Each end of a breaker's two closing springs needs a link that swings 7° each way on a ball bearing, 15 × 32 × 9 mm, and takes a pull of 1,390 N without any hook in the wire. The spring has 6.5 mm wire on a mean diameter of 41.5 mm, with a pitch of 9.2 mm where it is held; along its axis from the bearing's centre, the wire crosses the link's middle plane at 13.75 mm and then every 4.6 mm, alternately 20.75 mm to either side, though one end of the wire stops short of the first crossing, and from the fifth crossing on the coils must be free to stretch. At four to a mechanism, 6,000 a year are required, for 10,000 operations in indoor air at -25 to +40 °C.

With no hook allowed, the link is a flat plate that screws into the end coils. It is laser-cut from 5 mm S355, then drilled, bored to size for the bearing, chamfered and zinc-plated.

Five closed holes follow the wire's crossings. The coil climbs at 9.2 / (π × 41.5), or 4°, so the 6.5 mm wire needs play to pass through the plate, and the holes are 7.4 mm. That leaves 1.8 mm of steel between neighbours on one side, so they can't be much larger. The sixth hole is open to the lower edge, which lets the working wire move out of it.

The plate ends 37.5 mm below the bearing's centre. The next wire begins at 41.35 - 3.25 = 38.1 mm, so it stays free. A width of 55 mm leaves 3 mm outside the holes.

The bearing is pressed into a bore of 31.98 mm, with at least 3.5 mm of steel round it.

The model, in FreeCAD:

```python
"""Spring hanger."""

import math
import FreeCAD as App
import Part
from FreeCAD import Vector


def polar(centre, radius, angle):
    return (centre[0] + radius * math.cos(math.radians(angle)), centre[1] + radius * math.sin(math.radians(angle)))


def heading(start, end):
    return math.degrees(math.atan2(end[1] - start[1], end[0] - start[0]))


AXIS = (0, 0)
UNDERSIZE = 0.02  # off the bore that takes a dowel or a ball bearing
EDGE = 0.3
HANGER_BEARING = (15, 32, 9)  # 6002
MAIN = (60, 134)
ROD = (67, 381)
THROW = 31
DEAD_CENTRE = heading(MAIN, ROD)
CRANK_PIN = polar(MAIN, THROW, DEAD_CENTRE)
WIRE = 6.5
SPRING_D = 48
COIL_PITCH = 9.2
COIL_R = (SPRING_D - WIRE) / 2
HANGER_COILS = 10.25
EYES = math.dist(CRANK_PIN, ROD)
HANGER_T, HANGER_R, HANGER_W, HANGER_L, HANGER_HOLE = 5, 19.5, 55, 37.5, 7.4  # it ends just short of the first free coil
FIRST_HOLE = EYES / 2 - HANGER_COILS * COIL_PITCH
HANGER_HOLES = [(COIL_R if k % 2 else -COIL_R, -FIRST_HOLE - k * COIL_PITCH / 2) for k in range(6)]  # the last is open to the edge


def seat(d, span, place):
    """A bore that fits, or that lies open to the hand, with a chamfer at each mouth."""
    start, end = span
    y, z = place
    points = [(start, 0), (end, 0), (end, d / 2 + EDGE), (end - EDGE, d / 2), (start + EDGE, d / 2), (start, d / 2 + EDGE), (start, 0)]
    section = Part.Face(Part.makePolygon([Vector(x, y + r, z) for x, r in points]))
    return section.revolve(Vector(0, y, z), Vector(1, 0, 0), 360)


through = (-HANGER_T / 2, HANGER_T / 2)


def line(start, end):
    return Part.makeLine(Vector(through[0], *start), Vector(through[0], *end))


def arc(centre, radius, start, end):
    return Part.Arc(*[Vector(through[0], *polar(centre, radius, a)) for a in (start, (start + end) / 2, end)]).toShape()


# The round top runs into each shoulder by a tangent
shoulder_r, corner_r = 5, 2
right, left = (HANGER_W / 2 - shoulder_r, -10), (shoulder_r - HANGER_W / 2, -10)
corner_x, corner_y = HANGER_W / 2 - corner_r, corner_r - HANGER_L
tangent = heading(AXIS, right) + math.degrees(math.acos((HANGER_R - shoulder_r) / math.dist(AXIS, right)))
outline = Part.Wire([
    arc(AXIS, HANGER_R, tangent, 180 - tangent),
    line(polar(AXIS, HANGER_R, 180 - tangent), polar(left, shoulder_r, 180 - tangent)),
    arc(left, shoulder_r, 180 - tangent, 180),
    line((-HANGER_W / 2, left[1]), (-HANGER_W / 2, corner_y)),
    arc((-corner_x, corner_y), corner_r, 180, 270),
    line((-corner_x, -HANGER_L), (corner_x, -HANGER_L)),
    arc((corner_x, corner_y), corner_r, -90, 0),
    line((HANGER_W / 2, corner_y), (HANGER_W / 2, right[1])),
    arc(right, shoulder_r, 0, tangent),
    line(polar(right, shoulder_r, tangent), polar(AXIS, HANGER_R, tangent)),
])

hanger = Part.Face(outline).extrude(Vector(HANGER_T, 0, 0))
hanger = hanger.cut(Part.makeCylinder(HANGER_HOLE / 2, HANGER_T, Vector(through[0], *HANGER_HOLES[-1]), Vector(1, 0, 0)))
hanger = hanger.cut(seat(HANGER_BEARING[1] - UNDERSIZE, through, AXIS))
for place in HANGER_HOLES[:-1]:
    hanger = hanger.cut(seat(HANGER_HOLE, through, place))

result = hanger
Part.show(result)
```
